Between the robot's button block and the torch bracket we need a connecting piece. z = 0 is the block's flat underside on the tool axis; x points to the torch. The underside has four M4 threads on a 32 mm circle at 45°, 6 mm deep, and two 4 mm dowel holes at y = ±16. The bracket's tongue is 20 mm wide and 10 mm thick. Its upper face lies at z = −23, with 6.6 mm holes at x = 0 and 35 and 5 mm dowel holes at x = −11 and 14. At x = 50 the bracket steps upward, so stay short of it. The load is 13 N m in any direction, and the torch must come back to its place after a refit. Spatter and handling. 400 a year.

Torch position depends on two flat seats and their dowels, so I mill the piece from a 6061-T6 block in two set-ups. A 44 mm disc covers the M4 circle. A lug 38 mm wide runs out to x = 46, 4 mm short of the bracket's step, to reach the second bolt.

The tongue lies 7 mm deep in a 20.3 mm channel, whose two dowels take sideways twist. Its two bolts stand 10 mm from its edges, so 13 N m of sideways tilt pulls 13 / 0.010 / 2 = 650 N on each, little for M6. The first screws into the body, 12 mm deep. At the second the lug is only 8 mm thick, so the bolt passes through to a nut on top.

The four M4 screws enter from below through 20 mm deep counterbores and clamp 10 mm of metal. Dowels are pressed in at both faces: two of 5 mm in the channel, two of 4 mm on top.

The model, in FreeCAD:

```python
"""Adapter. Here z = 0 is the robot's tool flange face; the block's underside, the brief's z = 0, lies at z = -65."""

import math
import FreeCAD as App
import Part
from FreeCAD import Vector

UP = Vector(0, 0, 1)
DOWN = Vector(0, 0, -1)
DOWEL = {3: (8, 5), 4: (10, 6), 5: (12, 7)}
PITCH = {2.5: 0.45, 3: 0.5, 4: 0.7, 5: 0.8, 6: 1}
CLEAR = {2.5: 2.9, 3: 3.4, 4: 4.5, 5: 5.5, 6: 6.6, 8: 9}
SINK = {3: 6, 4: 8, 5: 9, 6: 11}


def circle_of(pcd, count, start=0):
    return [(pcd / 2 * math.cos(a), pcd / 2 * math.sin(a)) for a in (math.radians(start + 360 * k / count) for k in range(count))]


def grid_of(xs, ys):
    return [(x, y) for x in xs for y in ys]


BLOCK_LOW = -59
LID_T = 6
ADAPTER_D, ADAPTER_LOW, LUG_END, LUG_W, LUG_TOP, ADAPTER_SCREWS = 44, -95, 46, 38, -80, circle_of(32, 4, 45)
BRACKET_W = 20
TONGUE_TOP = -88
TONGUE_T = 10
TONGUE_BOLTS = (0, 35)
ADAPTER_DOWELS = grid_of((0,), (-16, 16))
TONGUE_DOWELS = grid_of((-11, 14), (0,))


def drilled(d, depth, kind):
    """Diameter and depth that the drill leaves."""
    if kind == "tap":
        return d - PITCH[d], depth + 3.5 * PITCH[d]
    return d - 0.2, depth + 1.5


def holes(z, way, spots, d, depth, kind="drill"):
    """The room that a set of holes takes; threads are plain, at their major diameter."""
    cutters = []
    for x, y in spots:
        start = Vector(x, y, z)
        one = Part.makeCylinder(d / 2, depth, start, way)
        if kind in ("tap", "ream"):
            drill_d, drill_depth = drilled(d, depth, kind)
            foot = Part.makeCylinder(drill_d / 2, drill_depth - depth, start + way * depth, way)
            tip = Part.makeCone(drill_d / 2, 0, 0.18 * drill_d, start + way * drill_depth, way)
            one = one.multiFuse([foot, tip])
        cutters.append(one)
    return cutters


def pressed(z, way, spots, d):
    """The holes in which dowels are fast."""
    return holes(z, way, spots, d, DOWEL[d][1], "ream")


ADAPTER_TOP = BLOCK_LOW - LID_T
ADAPTER_HOLES = (
    holes(ADAPTER_LOW, UP, ADAPTER_SCREWS, SINK[4], 20)
    + holes(ADAPTER_LOW + 20, UP, ADAPTER_SCREWS, CLEAR[4], ADAPTER_TOP - ADAPTER_LOW - 20)
    + holes(TONGUE_TOP, UP, [(TONGUE_BOLTS[0], 0)], 6, 12, "tap")
    + holes(TONGUE_TOP, UP, [(TONGUE_BOLTS[1], 0)], CLEAR[6], LUG_TOP - TONGUE_TOP)
    + pressed(TONGUE_TOP, UP, TONGUE_DOWELS, 5)
    + pressed(ADAPTER_TOP, DOWN, ADAPTER_DOWELS, 4)
)


def adapter_outline(z):
    """Disc and lug, with the lug's corners rounded and its roots filleted."""
    r, w = ADAPTER_D / 2, LUG_W / 2
    corner, root = 3, 7

    # centre of the root fillet, and where it meets the disc
    cy = w + root
    cx = math.sqrt((r + root) ** 2 - cy ** 2)
    tx, ty = cx * r / (r + root), cy * r / (r + root)
    a = (math.atan2(cy, cx) + math.pi + 1.5 * math.pi) / 2
    mx, my = cx + root * math.cos(a), cy + root * math.sin(a)

    ex, ey = LUG_END - corner, w - corner
    k = corner * math.sqrt(0.5)

    def p(x, y):
        return Vector(x, y, z)

    curves = [
        Part.LineSegment(p(cx, w), p(ex, w)),
        Part.Arc(p(ex, w), p(ex + k, ey + k), p(LUG_END, ey)),
        Part.LineSegment(p(LUG_END, ey), p(LUG_END, -ey)),
        Part.Arc(p(LUG_END, -ey), p(ex + k, -ey - k), p(ex, -w)),
        Part.LineSegment(p(ex, -w), p(cx, -w)),
        Part.Arc(p(cx, -w), p(mx, -my), p(tx, -ty)),
        Part.Arc(p(tx, -ty), p(-r, 0), p(tx, ty)),
        Part.Arc(p(tx, ty), p(mx, my), p(cx, w)),
    ]
    return Part.Face(Part.Wire([c.toShape() for c in curves]))


adapter = adapter_outline(ADAPTER_LOW).extrude(Vector(0, 0, LUG_TOP - ADAPTER_LOW))
adapter = adapter.fuse(Part.makeCylinder(ADAPTER_D / 2, ADAPTER_TOP - LUG_TOP, Vector(0, 0, LUG_TOP))).removeSplitter()

# channel for the bracket's tongue
channel_w = BRACKET_W + 0.3
channel = Part.makeBox(3 * LUG_END, channel_w, TONGUE_T, Vector(-1.5 * LUG_END, -channel_w / 2, TONGUE_TOP - TONGUE_T))
adapter = adapter.cut(channel)

for hole in ADAPTER_HOLES:
    adapter = adapter.cut(hole)

result = adapter.removeSplitter()
Part.show(result)
```
